Propeller thrust in an oil-filled underwater motor ends on this ring, which holds a pair of ball bearings in their housing. Ahead thrust pushes the bearings toward it with 500 N, and about twice that at peak torque. Measured from the outer rings' end face (datum), the housing's face stands 1.7 mm higher. The rings are 62 mm outside. The housing has four M5 threads, 12 mm deep, on an 80 mm circle. A shaft collar of 38 mm diameter turns inside, and a rotor hub begins 27 mm above the datum; beyond a radius of 52 mm, windings begin at 15 mm. The outer rings must be clamped without play. Four are built a year.

Clamping without play means that the ring must touch the bearing before it touches the housing. A lip 2.5 mm high, 61.8 mm across, enters the bearing's bore in the housing and meets the outer ring. With bearings of full width the flange behind it then still stands 0.8 mm off the housing's face, and the four M5 screws close on the bearing alone.

The lip's height allows for narrower bearings. Each bearing of a pair may be 0.25 mm narrower, which is 0.5 mm in all; with a lip of 2 mm the flange would then land first, and leave the rings 0.2 mm of play. At 2.5 mm the lip keeps the flange 0.3 to 0.8 mm off the housing.

At 1,000 N each screw's share of the thrust is 250 N, but the flange is bent by the screws' own tightening. At 2 N m each pulls with about 2,000 N. Together they act some 10 mm outside the lip's seat, and roll the ring with 8,000 × 10 / 2π = 12,700 N mm. At a screw hole its section is 15.5 × 6 mm, which makes 137 MPa; 6061-T6 aluminium yields at 240 MPa. So a 6 mm flange is strong enough if the screws are tightened to 2 N m; at 4 N m it would yield. Oil keeps it from corroding. The flange is 94 mm across, which leaves 4.25 mm outside the screw holes. With 5 mm screw heads it ends 13.5 mm above the datum, short of windings and rotor.

The 52 mm bore clears the turning collar by 7 mm all round and lets oil through to the bearings. The ring is turned from tube, which wastes less than bar, and then drilled.

CAD program (CadQuery, mm):

```python
"""Bearing retainer. Z runs along the shaft; the datum, the outer rings' end face, lies at Z = 214."""

import cadquery as cq

EDGE = 0.5  # lead-in chamfer
CLEARANCE = {2.5: 2.7, 3: 3.4, 4: 4.5, 5: 5.5, 6: 6.6, 8: 9, 12: 13.5, 16: 17.5}  # ISO 273

THRUST_BEARING, THRUST_Z = (30, 62, 16), (182, 198)  # 7206 B, back to back
THRUST_END = THRUST_Z[1] + THRUST_BEARING[2]
SEAL_ROOM = 52
RETAINER_Z, RETAINER_D, RETAINER_SCREW_R = (THRUST_END + 2.5, THRUST_END + 8.5), 94, 40  # the lip also clamps a pair that is 0.5 narrow

flange = (
    cq.Workplane("XY", origin=(0, 0, RETAINER_Z[0]))
    .circle(RETAINER_D / 2)
    .extrude(RETAINER_Z[1] - RETAINER_Z[0])
    .edges("%CIRCLE")
    .chamfer(EDGE)
)
lip = (
    cq.Workplane("XY", origin=(0, 0, THRUST_END))
    .circle(THRUST_BEARING[1] / 2 - 0.1)
    .extrude(RETAINER_Z[0] - THRUST_END)
    .faces("<Z")
    .edges()
    .chamfer(EDGE)
)

result = (
    flange.union(lip)
    .copyWorkplane(cq.Workplane("XY", origin=(0, 0, RETAINER_Z[1])))
    .hole(SEAL_ROOM)
    .edges("%CIRCLE")
    .edges(cq.selectors.RadiusNthSelector(0))
    .chamfer(EDGE)
    .copyWorkplane(cq.Workplane("XY", origin=(0, 0, RETAINER_Z[1])))
    .polarArray(RETAINER_SCREW_R, 45, 360, 4)
    .hole(CLEARANCE[5])
)
```
